This panel closes the back of a liquid chiller and carries its connections; 2,000 are built a year. As (x, z) in mm from the centre line (right positive, seen from the front) and floor, it screws to the base (±165, 54), shelf (±165, 410), lid (±130, 540), evaporator bracket (-138, 202 and 272) and, 14 ahead of its outer face, the sides (±186.6, 270 and 480). A manifold with M5 threads at (95 and 117, 455 and 475) has 16.7 mm port threads at (66 and 146, 465) and, at (106, 465), an adjuster with a 16 mm thread and 12 mm stem that must not wind out; hose fittings load it with 20 N m. A 105 mm pump cover comes out at (115, 143.5) behind a hatch screwed at (46, 100), (46, 190) and (160, 212), a drain fitting 31.2 across passes at (-43, 151), snap-in sockets need 32 x 24 (-150, 490), 22 x 30 (-90, 490) and 24 x 12 (-30, 510), and warm air leaves below and above the shelf.

Nearly everything here is a hole in the right place, which suits 1.5 mm DC01, punched, bent and powder-coated. Flanges 24 mm deep run up both sides and take the side panels.

The hose fittings set the hardest load. Their 20 N m reach the panel through four M5 screws 14.9 mm from the manifold's centre: 20,000 / (4 x 14.9) = 336 N each, or 45 MPa on the edge of a hole in 1.5 mm sheet.

The adjuster's hole is 12.7 mm. The 12 mm stem turns freely in it, but the 16 mm thread is caught, so nobody can wind the screw out under pressure. The pump's opening is 116 mm square and leaves 5.5 mm round the cover.

Fifty upright slots of 6 x 60 mm pass air below the shelf, 17,600 mm² in all, and eight more lie level above it for the electrics. The lid, hatch and side screws find their threads in extruded collars, as the bare sheet holds only two turns of M4.

The part in FreeCAD (millimetres):

```python
"""Rear panel."""

import FreeCAD as App
import Part
from FreeCAD import Vector

RIGHT, BACK, UP = Vector(1, 0, 0), Vector(0, 1, 0), Vector(0, 0, 1)
LEFT, FRONT = -RIGHT, -BACK
SIDES = (-1, 1)
HALF, HEIGHT, HEM = 190.5, 554, 38
DEPTH = 640
SKIN, SHEET, BASE_T = 1.2, 1.5, 2.5
DIMPLE = 2.7
COLLAR = 1.3
FRAME = HALF - SKIN - DIMPLE
REAR_Y = DEPTH - SHEET  # rear panel's inner face
SKIRT_Z = 54
SHELF_Z = 400
FLANGE = 24
VENT, VENT_PITCH = (6, 60), (11, 68)
CLEAR = {4: 4.5, 5: 5.5}
CASTOR_H = 70
DECK = CASTOR_H + BASE_T
EVAPORATOR = Vector(-120, 577.5, 237)
EVAPORATOR_SIZE = (55, 76, 206)
WATER_OUT = EVAPORATOR + Vector(EVAPORATOR_SIZE[0], 21, -86)
MANIFOLD = Vector(106, REAR_Y, 465)
PORT_X = 40
SUPPLY_DEEP = 55
MANIFOLD_HOLES = [Vector(s * 11, 0, t * 10) for s in SIDES for t in SIDES]
ADJUST_STEM = 12
PORTS = [MANIFOLD + RIGHT * s * PORT_X for s in SIDES]
PORT_Z = 25
MOTOR_H = 71
PUMP = Vector(115, REAR_Y - SUPPLY_DEEP - PORT_Z, DECK + MOTOR_H)
EVAPORATOR_DRAIN = Vector(WATER_OUT.x + 22, REAR_Y, WATER_OUT.z)
HATCH_OPEN = 116
INLET, BREAKER, SERIAL = Vector(-150, DEPTH, 490), Vector(-90, DEPTH, 490), Vector(-30, DEPTH, 510)
REAR_SEATS = [(DEPTH - 14, z) for z in (270, 480)]
# Thread size and the places under the heads; all of them enter from the back
SCREWS = {
    "Rear screw": (4, [Vector(s * 165, DEPTH, SKIRT_Z) for s in SIDES]),
    "Shelf rear screw": (4, [Vector(s * 165, DEPTH, SHELF_Z + 10) for s in SIDES]),
    "Top screw": (4, [Vector(s * 130, DEPTH + SKIN, 540) for s in SIDES]),
    "Evaporator screw": (4, [Vector(EVAPORATOR.x - 18, DEPTH, EVAPORATOR.z + s * 35) for s in SIDES]),
    "Hatch screw": (4, [Vector(x, DEPTH + SKIN, z) for x, z in ((46, 100), (46, 190), (160, 212))]),
    "Manifold screw": (5, [MANIFOLD + p + BACK * SHEET for p in MANIFOLD_HOLES]),
}


def block(x, y, z):
    return Part.makeBox(x[1] - x[0], y[1] - y[0], z[1] - z[0], Vector(x[0], y[0], z[0]))


def rounded_block(x, y, z, r):
    """A block with its two upright rear edges rounded."""
    box = block(x, y, z)
    edges = [e for e in box.Edges
             if abs(e.CenterOfMass.y - y[1]) < 0.01 and abs(e.CenterOfMass.x) > 1]
    return box.makeFillet(r, edges)


def rods(points, way, d, length):
    return [Part.makeCylinder(d / 2, length, p, way) for p in points]


def clearance(name, depth):
    size, points = SCREWS[name]
    return rods(points, FRONT, CLEAR[size], depth)


def under(name, depth):
    """The places where a set of screws enters the sheet."""
    return [p - BACK * depth for p in SCREWS[name][1]]


def window(at, width, height):
    return block((at.x - width / 2, at.x + width / 2), (REAR_Y, DEPTH), (at.z - height / 2, at.z + height / 2))


def vents(at, x_dir, count):
    """A grid of slots through the sheet, with x_dir across the slots."""
    y_dir = BACK.cross(x_dir)
    r = VENT[0] / 2
    across, along, tip = x_dir * r, y_dir * (VENT[1] / 2 - r), y_dir * (VENT[1] / 2)
    a, b, c, d = across - along, across + along, along - across, -across - along
    outline = Part.Wire([
        Part.LineSegment(a, b).toShape(),
        Part.Arc(b, tip, c).toShape(),
        Part.LineSegment(c, d).toShape(),
        Part.Arc(d, -tip, a).toShape(),
    ])
    slot = Part.Face(outline).extrude(FRONT * SHEET)
    return [slot.translated(at + x_dir * ((i - (count[0] - 1) / 2) * VENT_PITCH[0])
                            + y_dir * ((j - (count[1] - 1) / 2) * VENT_PITCH[1]))
            for i in range(count[0]) for j in range(count[1])]


flat = FRAME - 2 * SHEET
inside = FRAME - SHEET

# Sheet with its sides folded forward
panel = rounded_block((-FRAME, FRAME), (DEPTH - FLANGE, DEPTH), (DECK + 4, 525), 2 * SHEET)
panel = panel.cut(rounded_block((-inside, inside), (DEPTH - FLANGE, REAR_Y), (DECK + 4, 525), SHEET))
solids = [
    block((-flat, flat), (REAR_Y, DEPTH), (HEM, 525)),
    block((-179, 179), (REAR_Y, DEPTH), (525, HEIGHT - 3)),
]

cuts = []
for name in ("Rear screw", "Shelf rear screw", "Evaporator screw", "Manifold screw"):
    cuts += clearance(name, SHEET)

# Extruded and tapped holes
collars = [(under(name, SKIN), FRONT) for name in ("Top screw", "Hatch screw")]
collars += [([Vector(s * FRAME, y, z) for y, z in REAR_SEATS], LEFT * s) for s in SIDES]
for points, way in collars:
    solids += rods(points, way, 4 + SHEET, SHEET + COLLAR)
    cuts += rods(points, way, 4, SHEET + COLLAR)

cuts += rods(PORTS, BACK, 19, SHEET)
cuts += rods([MANIFOLD], BACK, ADJUST_STEM + 0.7, SHEET)
cuts += rods([EVAPORATOR_DRAIN], BACK, 34, SHEET)
cuts.append(window(PUMP, HATCH_OPEN, HATCH_OPEN))
for at, size in ((INLET, (32, 24)), (BREAKER, (22, 30)), (SERIAL, (24, 12))):
    cuts.append(window(at, *size))
cuts += vents(Vector(30, DEPTH, 305), LEFT, (25, 2))
cuts += vents(Vector(BREAKER.x, DEPTH, 446), UP, (4, 2))

panel = panel.multiFuse(solids).removeSplitter()
result = panel.cut(cuts)
Part.show(result)
```
